One air line feeds four soft fingers through this part, which sits on the gripper's central rod. Datum: the rod's axis at the top of the rod clamp it stands on, z up.

- The rod is 9.98 mm and already fixed at both ends. It has a 90 degree conical dimple facing -y at z = 3.5 mm.
- Two screw heads, 8.5 mm wide, stand up to z = 1.6 mm at y = ±16 mm.
- Inlet: a G1/8 fitting with a 5.5 mm stud and a 13 mm gasket, facing +x.
- Outlets: four M5 fittings facing up, 10 mm across, with 3.8 mm studs.
- Hand keys come down 27.5 mm or more from the axis, within 5 mm of the lines at 45 degrees to x and y. They must pass.
- Air: -85 to 120 kPa at 60 l/min, shared about equally. The inlet fitting's bore is 5 mm and each outlet fitting's 2.5 mm.
- Must come off for service.

The rod can't be threaded through a closed bore, so the block is a fork with a 10.1 mm gap and slips on sideways. An M3 set screw with a cone point draws into the rod's dimple, which fixes both height and angle.

A hub 20 mm wide and 6 mm high lifts the 36 mm square block over the two screw heads. The set screw goes in through the hub at 3.5 mm, just above one of them.

Three 4.2 mm drillings make a U round the fork, and an outlet stands at each end and corner. The inlet meets the middle of the U, so air leaves it both ways through 2 x 13.9 = 28 mm², more than the inlet fitting's 19.6 mm². At least 3 mm of metal stays between passages and fork. The drillings' mouths are tapped M5 for plugs. These need low heads: 7.6 mm wide and standing out 3 mm with the gasket, they clear a 3 mm hand key by 0.5 mm, but at 4 mm they would block it.

Straight holes and flat port faces suit milling and cross drilling from 6061 bar. The block is anodised.

The model, in FreeCAD:

```python
"""Distributor."""

import math
import FreeCAD as App
import Part
from FreeCAD import Vector

PLATE_EDGE = 0.3
G_D = 9.728
G_DRILL = 8.8
LEAD_IN = 0.5
M5_DRILL = 4.2
HUB_D, HUB_H, BLOCK_W, BLOCK_H, BLOCK_R, FORK_W = 20, 6, 36, 14, 2.5, 10.1
PASSAGE_OFF, PASSAGE_Z, PORT_TAP_DEEP, INLET_TAP_DEEP, INLET_DEEP = 11, 11, 5.5, 7, 8.5
SET_SCREW_D = 3
SET_SCREW_Z = 3.5
BLOCK_TOP = HUB_H + BLOCK_H
FUZZ = 1e-7


def tan(degrees):
    return math.tan(math.radians(degrees))


def block_face(angle, across, z):
    """A port's seat on a side of the distributor, z out of the port."""
    seat = App.Placement(Vector(BLOCK_W / 2, across, z), App.Rotation(Vector(0, 0, 1), Vector(0, -1, 0), Vector(1, 0, 0), "ZXY"))
    return App.Placement(Vector(0, 0, 0), App.Rotation(Vector(0, 0, 1), angle)) * seat


DRILLINGS = [block_face(180, PASSAGE_OFF, PASSAGE_Z), block_face(180, -PASSAGE_OFF, PASSAGE_Z), block_face(90, -PASSAGE_OFF, PASSAGE_Z)]
DRILLING_DEEP = BLOCK_W / 2 + PASSAGE_OFF
OUTLETS = [App.Placement(Vector(x * PASSAGE_OFF, y * PASSAGE_OFF, BLOCK_TOP), App.Rotation()) for x, y in ((-1, -1), (1, -1), (1, 1), (-1, 1))]
INLET = block_face(0, 0, HUB_H + BLOCK_H / 2)


def fork_corners():
    """The gap in the distributor's fork, with a lead-in at its mouth."""
    x, r = -BLOCK_W / 2, FORK_W / 2
    side = [Vector(0, r, 0), Vector(x + LEAD_IN, r, 0), Vector(x - 1, r + LEAD_IN + 1, 0)]
    return side + [Vector(p.x, -p.y, 0) for p in side[::-1]]


def tapped_hole(port, drill_d, thread_d, tap_deep, deep):
    """A drilled hole, opened to the thread's diameter as deep as it is tapped."""
    drill = Part.makeCylinder(drill_d / 2, deep, Vector(0, 0, 0), Vector(0, 0, -1))
    thread = Part.makeCylinder(thread_d / 2, tap_deep + 1, Vector(0, 0, -tap_deep))
    return drill.fuse(thread).removeSplitter().Solids[0].transformed(port.toMatrix())


def drill_point(port):
    """The cone that the drill leaves at the end of a drilling."""
    height = M5_DRILL / 2 * tan(31)
    cone = Part.makeCone(0, M5_DRILL / 2, height, Vector(0, 0, -DRILLING_DEEP - height))
    return cone.transformed(port.toMatrix())


def cut_all(shape, tools):
    return shape.cut(tools, FUZZ).removeSplitter().Solids[0]


block = Part.makeBox(BLOCK_W, BLOCK_W, BLOCK_H, Vector(-BLOCK_W / 2, -BLOCK_W / 2, HUB_H))
block = block.makeFillet(BLOCK_R, [e for e in block.Edges if e.BoundBox.ZLength > BLOCK_H / 2])
block = block.makeChamfer(PLATE_EDGE, [e for e in block.Edges if e.BoundBox.ZLength < 0.1])
block = block.fuse(Part.makeCylinder(HUB_D / 2, HUB_H)).removeSplitter().Solids[0]

corners = fork_corners()
fork_end = Part.Arc(corners[-1], Vector(FORK_W / 2, 0, 0), corners[0]).toShape()
fork = Part.Face(Part.Wire(Part.makePolygon(corners).Edges + [fork_end]))
block = cut_all(block, [fork.extrude(Vector(0, 0, BLOCK_TOP))])

block = cut_all(block, [tapped_hole(INLET, G_DRILL, G_D, INLET_TAP_DEEP, INLET_DEEP)])  # G1/8
for ports, deep in ((DRILLINGS, DRILLING_DEEP), (OUTLETS, BLOCK_TOP - PASSAGE_Z)):
    block = cut_all(block, [tapped_hole(port, M5_DRILL, 5, PORT_TAP_DEEP, deep) for port in ports])  # M5
block = cut_all(block, [drill_point(port) for port in DRILLINGS])  # the drill's point
set_screw = Part.makeCylinder(SET_SCREW_D / 2, HUB_D / 2 + 1, Vector(0, 0, SET_SCREW_Z), Vector(0, -1, 0))
block = cut_all(block, [set_screw])  # M3

result = block
Part.show(result)
```
